- Rear plate of a wheeled carriage that runs along an engraver's beam. It carries the drive motor; two carriages in each set use it. 4,000 a year.
- Datum: beam centre, x along the beam, y toward the motor.
- NEMA 17 motor on the outer face, axis at (0, 42): pilot 22, four M3 on a 31 square, body 42.3. Its shaft is 24 long, and the belt's centre lies 15 from the plate's inner face.
- Fixed M5 wheel axles at (±30, 30.45).
- Adjustable M5 axles at (±30, -30.45), on eccentric spacers with a 7.1 round collar, 2.5 long, and 0.7 throw.
- A lead with a plug 10.7 over its corners must pass through on either side of the motor; other leads are tied near a side edge.
- Room: 45 to each side, 70 toward the motor.
- Loads: belt pull 41 N; axles clamp with 500 N.

Everything here is a hole in a flat plate, so I cut it from 8 mm acrylic by laser, with no tool to pay off. Of the 24 mm shaft, 16 mm comes through, which takes it 1 mm past the belt's centre.

The outline is 80 x 105 mm with 4 mm corners. The motor's pilot centres it in a 22.3 mm hole, and four screws clamp it. The fixed axles have 5.2 mm holes. The adjustable ones have 7.2 mm round seats at x = ±29.3, where the collars turn. That row is away from the motor, so setting it doesn't shift the wheels beside the pulley.

12 mm holes at (±28, 52) pass the plug and just miss the motor's body. Keyholes at both side edges take cable ties; their 3.5 mm slits let a lead in from the side.

All of it is symmetrical about the middle, so either face can take the motor.

The part in build123d (millimetres):

```python
"""Motor plate."""

from build123d import *

CELL = 20
SLOT_MOUTH = 9
PLATE_T, PLATE_R, PLATE_W = 8, 4, 80
M3_HOLE = 3.4
AXLE_HOLE = 5.2
PLATE_SKIRT = 40
CARRIAGE_TOP = 65
TIE_U, TIE_D, TIE_SLIT = 31, 6.5, 3.5
CARRIAGE_TIES = (2, -18)
LEAD_HOLE, LEAD_U, LEAD_V = 12, 28, 52  # passes a three-pole XH plug, 10.7 over its corners
TYRE_D = 24
TYRE_CROWN = 6
AXLE_U = 30
PRELOAD = 0.05  # by which each tyre is pressed into its groove
AXLE_V = CELL + TYRE_D / 2 - (SLOT_MOUTH - TYRE_CROWN) / 2 - PRELOAD
ECCENTRIC_THROW = 0.7
ECCENTRIC_SEAT = 7.2
NEMA_PITCH = 31
NEMA_PILOT = 22
MOTOR_V = 42
SIDES = (-1, 1)


def square(width, depth=None):
    """The four points of a hole pattern."""
    return [(i * width / 2, j * (depth or width) / 2) for i in SIDES for j in SIDES]


def wheel_plate(top):
    with BuildSketch() as outline:
        with Locations((0, (top - PLATE_SKIRT) / 2)):
            RectangleRounded(PLATE_W, top + PLATE_SKIRT, PLATE_R)
        with Locations((-AXLE_U, AXLE_V), (AXLE_U, AXLE_V)):
            Circle(AXLE_HOLE / 2, mode=Mode.SUBTRACT)
        with Locations(*[(i * (AXLE_U - ECCENTRIC_THROW), -AXLE_V) for i in SIDES]):
            Circle(ECCENTRIC_SEAT / 2, mode=Mode.SUBTRACT)
    return outline.sketch


def nema_holes(centre_d):
    """The NEMA 17 face: a bore and four M3 on a 31 square."""
    with BuildSketch() as holes:
        Circle(centre_d / 2)
        with Locations(*square(NEMA_PITCH)):
            Circle(M3_HOLE / 2)
    return holes.sketch


def keyhole():
    """A notch for leads, open toward +x."""
    with BuildSketch() as notch:
        Circle(TIE_D / 2)
        Rectangle(PLATE_W / 2, TIE_SLIT, align=(Align.MIN, Align.CENTER))
    return notch.sketch


with BuildPart() as plate:
    with BuildSketch():
        add(wheel_plate(CARRIAGE_TOP))
        with Locations((0, MOTOR_V)):
            add(nema_holes(NEMA_PILOT + 0.3), mode=Mode.SUBTRACT)
        with Locations((-LEAD_U, LEAD_V), (LEAD_U, LEAD_V)):
            Circle(LEAD_HOLE / 2, mode=Mode.SUBTRACT)
        with Locations(*[Location((i * TIE_U, v), 90 - 90 * i) for i in SIDES for v in CARRIAGE_TIES]):
            add(keyhole(), mode=Mode.SUBTRACT)
    extrude(amount=PLATE_T)

result = plate.part
```
